Behind the truck's rear bulkhead lies a deck of 4 mm sheet that carries the stop and start buttons. The laser post clamps its middle. Its two front corners still need something to screw down to, and that is your part.

From the bulkhead's rear face and the floor: the deck's underside is at 1,246 mm. An M6 button-head screw, 12 mm long under its head, comes down through the deck 32 mm behind the bulkhead, at 400 mm to either side of the truck's middle. People lean on the corner when they reach for a button, so count on 500 N there. The rear cover's top edge is 106 mm below the deck. The deck comes off for service, and nobody can reach a loose nut from below. Two per truck, so 120 a year.

This is a small shelf welded to the bulkhead, with the thread in the shelf itself, since a loose nut can't be held.

I cut it from 12 mm S235, 50 mm wide and 52 mm long. The screw has 8 mm left after the deck, and all of it engages in the tapped M6 hole. A person who leans towards the buttons presses the deck onto the shelf's free end, and 500 N at 52 mm gives 26 N m at the bulkhead, where a 50 x 12 mm section sees 22 MPa. The deck lies on the shelf right up to the bulkhead, so a bead along the top would hold it up. Weld along the underside and up both sides only, with a throat of 4 mm: that bead sees about 75 MPa, a third of S235's yield.

The hole is 32 mm from the bulkhead and 20 mm from the free end. The two free corners are rounded to 10 mm. The part is symmetrical, so left and right are the same piece.

CAD program (build123d, mm):

```python
"""Deck lug. y = 0 is the bulkhead's rear face, and the lug runs back to -y; z = 0 is its underside, 1,234 mm above the floor, and x = 0 its own middle."""

import math
from functools import cache
from build123d import *

SIDES = (1, -1)  # right, left
UP = (0, 0, 1)
SEAT_T = 12
DECK_LUG_X = 400


def outline(*corners):
    """A flat face through corners (u, v), or (u, v, radius) where the corner is round."""
    points, ends = [Vector(c[0], c[1]) for c in corners], []
    for k, corner in enumerate(corners):
        p, radius = points[k], corner[2] if len(corner) > 2 else 0
        a, b = (points[k - 1] - p).normalized(), (points[(k + 1) % len(points)] - p).normalized()
        half = math.acos(max(-1, min(1, a.dot(b)))) / 2
        reach = radius / math.tan(half)
        ends.append((p + a * reach, p + (a + b).normalized() * (radius / math.sin(half) - radius), p + b * reach) if radius else (p,))
    edges = []
    for here, following in zip(ends, ends[1:] + ends[:1]):
        if len(here) == 3:
            edges.append(Edge.make_three_point_arc(*here))
        if (here[-1] - following[0]).length > 1e-6:
            edges.append(Edge.make_line(here[-1], following[0]))
    face = Face(Wire(edges))
    return face if face.normal_at().Z > 0 else -face


def mirrored(*corners):
    """The corners of a right half, followed by those of the left half."""
    return (*corners, *((-c[0], *c[1:]) for c in corners[::-1] if c[0]))


def boss(d, places, way, length, mode=Mode.ADD):
    add([Solid.make_cylinder(d / 2, length, Plane(p, z_dir=way)) for p in places], mode=mode)


def drill(d, places, way, depth):
    boss(d, places, way, depth, Mode.SUBTRACT)


def paired(points):
    """Points of the right side, followed by those of the left."""
    return [(s * p[0], *p[1:]) for s in SIDES for p in points]


DECK_SCREWS = paired([(DECK_LUG_X, -32)])


@cache
def make_deck_lug():
    with BuildPart() as lug:
        extrude(outline(*mirrored((25, -52, 10), (25, 0))), amount=SEAT_T)
        drill(6, [(0, DECK_SCREWS[0][1], 0)], UP, SEAT_T)
    return lug.part


result = make_deck_lug()
```
